The skid is the long member that a spray multicopter stands on, one at each side. Measure from its middle. Two leg clamps, 32 long with 16.1 bores, sit at 118 to each side, and an M3 bolt goes through the middle of each, square to the skid. Outside each clamp a soft sleeve, 100 long with a 15.6 bore, is pushed on and carries the ground load. Each end is closed by a plug whose spigot is 14.28 across and 12 long, pressed in by hand tools. A level landing puts 130 N on each sleeve. A crooked one can put 510 N on the outer end of a single sleeve, and the skid must not stay bent. Wet soil and fertiliser are normal. We need 120 a year.

With 510 N at the sleeve's outer end, 105 from the clamp, the bending moment is 53.6 N m. A 16 by 1 tube has a section modulus of 166 mm³, so it sees 322 MPa. That would bend 6061 for good, at about 276 MPa. 7075-T6 springs back.

The clamps end 134 from the middle and the sleeves need 100 more, so 468 is the least length. The skid is 478, which leaves 5 beside each clamp.

It is sawn from drawn tube and drilled in a jig: a 3.2 cross hole at each clamp, and each end reamed to 14.2 for 13 mm. Drawn bores vary, and the plug needs a known 0.08 of squeeze. The tube is anodised, with the reamed seats masked.

The model, in build123d:

```python
"""Skid. z runs along it from one end, so its middle is at z = 239."""

from collections import namedtuple
from build123d import *

LEG_D = 16
LEG_WALL = 1
LEG_X = 118
SKID_L = 478
PORT_THREAD = 12
PORT_PITCH = 1.5
Y = Vector(0, 1, 0)
Z = Vector(0, 0, 1)
ON_BASE = (Align.CENTER, Align.CENTER, Align.MIN)
PITCH = {3: 0.5, 4: 0.7, 5: 0.8, 6: 1, 8: 1.25, PORT_THREAD: PORT_PITCH}
Bore = namedtuple("Bore", "at along d depth kind through lead", defaults=("drill", True, 0))


def core_depth(hole):
    """How deep the core hole of a blind thread is drilled."""
    return hole.depth + 3 * PITCH[hole.d]


def rod(at, along, d, length, mode=Mode.ADD):
    with Locations(Plane(at, z_dir=along)):
        Cylinder(d / 2, length, align=ON_BASE, mode=mode)


def cut_holes(holes):
    for hole in holes:
        rod(hole.at, hole.along, hole.d, hole.depth, Mode.SUBTRACT)
        if hole.kind == "tap" and not hole.through:
            rod(hole.at, hole.along, hole.d - PITCH[hole.d], core_depth(hole), Mode.SUBTRACT)
        if hole.lead:
            with Locations(Plane(hole.at, z_dir=hole.along)):
                Cone(hole.d / 2 + hole.lead, hole.d / 2 - 0.2, hole.lead + 0.2, align=ON_BASE, mode=Mode.SUBTRACT)


def cross_holes(d, stations):
    return [Bore((0, d / 2, z), -Y, 3.2, d) for z in stations]


PLUG_SEAT_D, PLUG_SPIGOT_L = 14.2, 12
SKID_HOLES = [Bore((0, 0, z), way, PLUG_SEAT_D, PLUG_SPIGOT_L + 1, "ream", False) for z, way in ((0, Z), (SKID_L, -Z))] + cross_holes(LEG_D, [SKID_L / 2 + s * LEG_X for s in (-1, 1)])
d = LEG_D
wall = LEG_WALL
length = SKID_L
holes = SKID_HOLES

with BuildPart() as part:
    with BuildSketch():
        Circle(d / 2)
        Circle(d / 2 - wall, mode=Mode.SUBTRACT)
    extrude(amount=length)
    cut_holes(holes)

result = part.part
```
